Cooling water for a spindle motor enters through a flat on the spindle's cap. We want one block that brings a hose connection to a port there. Each head has two of them, one for the feed and one as a plugged test port, so 800 a year.

Origin is the port's centre on the flat, x across the spindle and y along it.
- Port: Ø5 in the flat, to be sealed with an O-ring 7 × 2.
- Threads: M6 at x = ±18, y = 10.
- The second port lies at y = 32. Each block may reach from y = −11 to y = 21.
- The hose elbow has an M10 thread, 8 long, and points along x. It may stand up to 60 from the middle.

Water with inhibitor, 3 bar, 1.5 l/min. Height above the flat: 50 at most.

Two drillings that meet make the whole water way, so a milled bar of 6061 is simplest. Both blocks are anodised against the water once they are drilled and tapped, the one on the feed in black and the other in clear. The same water stands in the other behind its plug, and bare metal would have only the inhibitor to protect it.

A Ø5 hole rises 23 from the port. A Ø6 hole comes in from one end, 22 above the flat, and meets it; its mouth is tapped M10, 12 deep. At 1.5 l/min the water moves at 1.3 m/s in the narrower hole.

The block is 31 wide, so two neighbours on a 32 pitch stay 1 mm apart. It is 104 long and 40 high. The long drilling passes the M6 holes with 3.7 mm of metal between. Their heads are sunk 10 deep.

Round the port, a recess of Ø11 × 1.5 squeezes the 2 mm O-ring by a quarter, while the block itself rests metal to metal on the flat. Both positions take the same shape; a plug closes the one that isn't in use.

CAD program (OpenSCAD, mm):

```openscad
// Manifold. The origin is the middle of the block's foot; the port's centre, from which the brief measures, lies at y = -5.

$fn = 96;
eps = 0.01;

PITCH_M10 = 1.5;
CLEAR_M6 = 6.6;

MANIFOLD_SIZE = [104, 31, 40];
MANIFOLD_CORNER = 2;
MANIFOLD_SCREWS = [[-18, 5], [18, 5]];
MANIFOLD_PORT = [0, -5, 0];
MANIFOLD_INLET = MANIFOLD_PORT + [MANIFOLD_SIZE[0] / 2, 0, 22];
PORT_RING = [7, 2];
WATER_D = 6;
PORT_RECESS = [PORT_RING[0] + 2 * PORT_RING[1], 0.75 * PORT_RING[1]];

// A closed sketch with rounded corners
module oblong(long, wide, radius) {
    offset(r = radius) offset(delta = -radius)
        square([long, wide], center = true);
}

// Flat-floored hole down from the origin; z points out of the metal
module drill(d, depth) {
    translate([0, 0, -depth])
        cylinder(d = d, h = depth + eps);
}

// Blind tapped hole: the thread at its full diameter, then the tapping drill
module tap(d, depth, pitch) {
    drill(d, depth);
    drill(d - pitch, depth + 2.5 * pitch);
}

// Both blocks are anodised after drilling and tapping, so that the water ways are coated too: black on the feed, clear on the test port
module manifold_holes() {
    for (at = MANIFOLD_SCREWS)
        translate([at[0], at[1], MANIFOLD_SIZE[2]]) {
            drill(CLEAR_M6, MANIFOLD_SIZE[2] + eps);
            drill(11, 10);
        }

    translate(MANIFOLD_PORT) rotate([180, 0, 0]) {
        drill(WATER_D - 1, 23);
        drill(PORT_RECESS[0], PORT_RECESS[1]);
    }

    translate(MANIFOLD_INLET) rotate([0, 90, 0]) {
        drill(WATER_D, 56);
        tap(10, 12, PITCH_M10);
    }
}

module manifold() {
    difference() {
        linear_extrude(height = MANIFOLD_SIZE[2])
            oblong(MANIFOLD_SIZE[0], MANIFOLD_SIZE[1], MANIFOLD_CORNER);
        manifold_holes();
    }
}

manifold();
```
